- A robot's rubber track is tensioned by drawing a roller bracket down the hull's side with one long screw. This part is the fixed anchor that the screw pulls against.
- Datum: a point on the hull's flat outer face, midway between two tapped M6 holes that lie 22 mm apart on a level line. The hull plate is 10 mm thick.
- Draw screw: M6 x 100, threaded to its head, upright, on the datum's centre line, 7.5 mm out from the hull. Its head bears 95 mm above the datum and comes down by 45 mm.
- Bracket: 15 mm thick, flat on the hull. It straddles this part with an opening 38 mm wide, which has 5 mm rounds in its upper corners. The opening's upper edge comes down to 12 mm above the datum.
- Load: about 1 kN upward along the draw screw, at the motor's peak pull.
- Outdoors, in mud and water.
- 20 a year.

The anchor has to fit the bracket's opening and offer a thread at half the bracket's thickness. A length of 6061 flat bar, 20 x 15 mm, does both once its corners are chamfered. It is sawn to 36 mm, then drilled and tapped, and needs no milling.

The 36 mm leaves 1 mm on each side of the opening. The 20 mm height is centred on the fixing holes, so its top is 10 mm up and the bracket's upper edge stops 2 mm short of it.

With the bracket fully down, the 5 mm rounds of its opening would touch square top corners on the block, with nothing left for tolerance or paint. So the four corners of its 36 x 20 mm face have a 2 mm chamfer through the full 15 mm, which a file can cut. That leaves 0.9 mm there, whichever way up the block is fitted.

The M6 thread runs right through. With the bracket at the top, the screw's tip is 5 mm below the datum, so 15 mm of thread is engaged. As the bracket comes down, the tip passes out below and all 20 mm bears. At 1 kN, even 15 mm in aluminium is lightly loaded.

Two clearance holes, 11 mm either side of the thread, take M6 screws into the hull. That leaves 4.7 mm of metal between thread and hole, and keeps the 10 mm heads within the block's ends.

The part in build123d (millimetres):

```python
"""Take-up block. The origin is the datum on the hull's face; y is up and z points out from the hull."""

from build123d import *

CLEAR = {3: 3.4, 4: 4.5, 5: 5.5, 6: 6.6, 8: 9, 10: 11, 12: 13.5}
BRACKET_T = 15
TAKE_UP_BLOCK = (36, 20)
TAKE_UP_SCREWS = [(-11, 0), (11, 0)]
MIN, MAX = (Align.CENTER, Align.CENTER, Align.MIN), (Align.CENTER, Align.CENTER, Align.MAX)


def face_at(origin, normal, x=(1, 0, 0)):
    return Plane(origin, x_dir=x, z_dir=normal)


def top(z):
    return Plane.XY.offset(z)


def drill(face, points, d, depth):
    """Holes into a face. Tapped holes are drawn at the thread's diameter."""
    with Locations(face):
        with Locations(*points):
            Cylinder(d / 2, depth, align=MAX, mode=Mode.SUBTRACT)


with BuildPart() as block:
    Box(*TAKE_UP_BLOCK, BRACKET_T, align=MIN)
    chamfer(block.edges().filter_by(Axis.Z), 2)  # clears the rounds in the bracket's opening
    drill(top(BRACKET_T), TAKE_UP_SCREWS, CLEAR[6], BRACKET_T)
    drill(face_at((0, TAKE_UP_BLOCK[1] / 2, BRACKET_T / 2), (0, 1, 0)), [(0, 0)], 6, TAKE_UP_BLOCK[1])

result = block.part
```
